At the tail of our quadcopter a power plug sits on a sloping face, and its flange and screws need a cover. The same two screws should hold cover and plug.

Datum: centre of the plug on the slope, y down the slope, z outward. The plug's body is 15.8 × 8.1 mm with two bevelled corners, and ends at z 8. Its flange is 27 mm long and 2 mm thick, with screw holes at x ±10.5. The screws are 2.2 mm tapping screws, 13 mm long, and find 5.5 mm of soft plastic under the slope. The mount beneath is 30 mm wide, and its upper edge is at y -8. Antenna nuts begin at y 12.4.

Each flight ends with somebody pulling the battery's plug out by hand: allow 50 N. Stones and grass hit this corner. The run is 2,000 a year.

Pulling out the battery lifts the plug's flange, so the cowl has to hold it down as well as hide it. Two bosses, 4.4 mm across, reach from the cowl's top to the flange, and the screws pass through them. At 50 N each boss bears 25 N on 10.7 mm², about 2.3 MPa, which is little for ABS. The screws then have 5 mm left to bite into the mount.

It is moulded with 1.5 mm walls. The top is at z 8, flush with the plug's mouth, and its opening leaves 0.2 mm all round. A skirt reaches 5 mm below the slope and clears the 30 mm mount by 0.2 mm a side at its edge.

The lower end is open and stops at y 7.7, well short of the antenna nuts. It leans 4°, and the inside has 0.7° of draft for the mould. Inside corners are rounded to 0.75 mm, so the front wall stands 0.6 mm off the mount. Four shallow ribs mark the front.

The part in build123d (millimetres):

```python
"""Plug cowl. The ribbed cover of the power plug; z = 0 is the tail's slope."""

import math
from build123d import *

M2_CLEAR = 2.4
SPACER_LONG = 25
DRAFT = 1
SLOPE_FROM = -8
TAIL_WALL = 2.5
XT60 = (15.8, 8.1)
XT60_FLANGE = (27, 2)
XT60_SCREWS = 21
XT60_HIGH = 8
COWL_WALL, COWL_SKIRT, COWL_TO, COWL_BOSS, COWL_RIB_PITCH, COWL_PLAY, COWL_DRAFT = 1.5, 5, 7.7, 4.4, 4, 0.2, 0.7
COWL_FRONT, COWL_FILLET, COWL_END_LEAN = SLOPE_FROM - 0.6, COWL_WALL / 2, 4  # its round corners clear the tail mount's; the open end leans, in degrees
UP = (Align.CENTER, Align.CENTER, Align.MIN)


def shape(points, radius=0, plane=Plane.XY):
    """A polygon with rounded corners, lying in plane."""
    if sum(a[0] * b[1] - a[1] * b[0] for a, b in zip(points, [*points[1:], points[0]])) < 0:
        points = points[::-1]
    with BuildSketch(plane) as sketch:
        Polygon(*points, align=None)
        if radius:
            fillet(sketch.vertices(), radius)
    return sketch.sketch


TAIL_WIDE = SPACER_LONG + 2 * TAIL_WALL


def xt60_outline(grow=0):
    w, h = XT60[0] / 2 + grow, XT60[1] / 2 + grow
    return shape([(w, -h), (w, h), (2.4 - w, h), (-w, h - 2.4), (-w, 2.4 - h), (2.4 - w, -h)])


def cowl_end(z):
    """y of the cowl's open end."""
    return COWL_TO - (z + COWL_SKIRT) * math.tan(math.radians(COWL_END_LEAN))


wide, front = TAIL_WIDE + 2 * COWL_PLAY, COWL_FRONT
with BuildPart() as hollow:
    with BuildSketch(Plane.XY.offset(-COWL_SKIRT)):
        with Locations((0, front)):
            Rectangle(wide, 30, align=(Align.CENTER, Align.MIN))
    extrude(amount=COWL_SKIRT + XT60_HIGH - COWL_WALL, taper=COWL_DRAFT)
    fillet(hollow.edges().filter_by(lambda e: e.center().Z > 0 and e.center().Y < 2 * COWL_TO), COWL_FILLET)
with BuildPart() as cowl:
    for z, wall in ((-COWL_SKIRT, COWL_WALL), (XT60_HIGH, COWL_WALL - 0.25)):
        w, y, c = wide / 2 + wall, front - wall, 1.2
        add(shape([(w, cowl_end(z)), (w, y + c), (w - c, y), (c - w, y), (-w, y + c), (-w, cowl_end(z))], plane=Plane.XY.offset(z)))
    loft()
    chamfer(cowl.edges().group_by(Axis.Z)[-1].filter_by(lambda e: e.center().Y < cowl_end(XT60_HIGH) - 1), 0.7)
    add(hollow.part, mode=Mode.SUBTRACT)
    with BuildSketch(Plane.XY.offset(-COWL_SKIRT)):
        with Locations((0, front - COWL_WALL)):
            with GridLocations(COWL_RIB_PITCH, 0, 4, 1):
                Rectangle(COWL_RIB_PITCH - 1.2, 1.2)
    extrude(amount=COWL_SKIRT + XT60_HIGH - 1.5, taper=DRAFT)
    with Locations(*[(x, 0, XT60_FLANGE[1]) for x in (XT60_SCREWS / 2, -XT60_SCREWS / 2)]):
        Cone(COWL_BOSS / 2, COWL_BOSS / 2 + 0.1, XT60_HIGH - XT60_FLANGE[1], align=UP)
        Hole(M2_CLEAR / 2)
    extrude(xt60_outline(0.2).moved(Pos(0, 0, XT60_HIGH - COWL_WALL)), amount=COWL_WALL, mode=Mode.SUBTRACT)

result = cowl.part
```
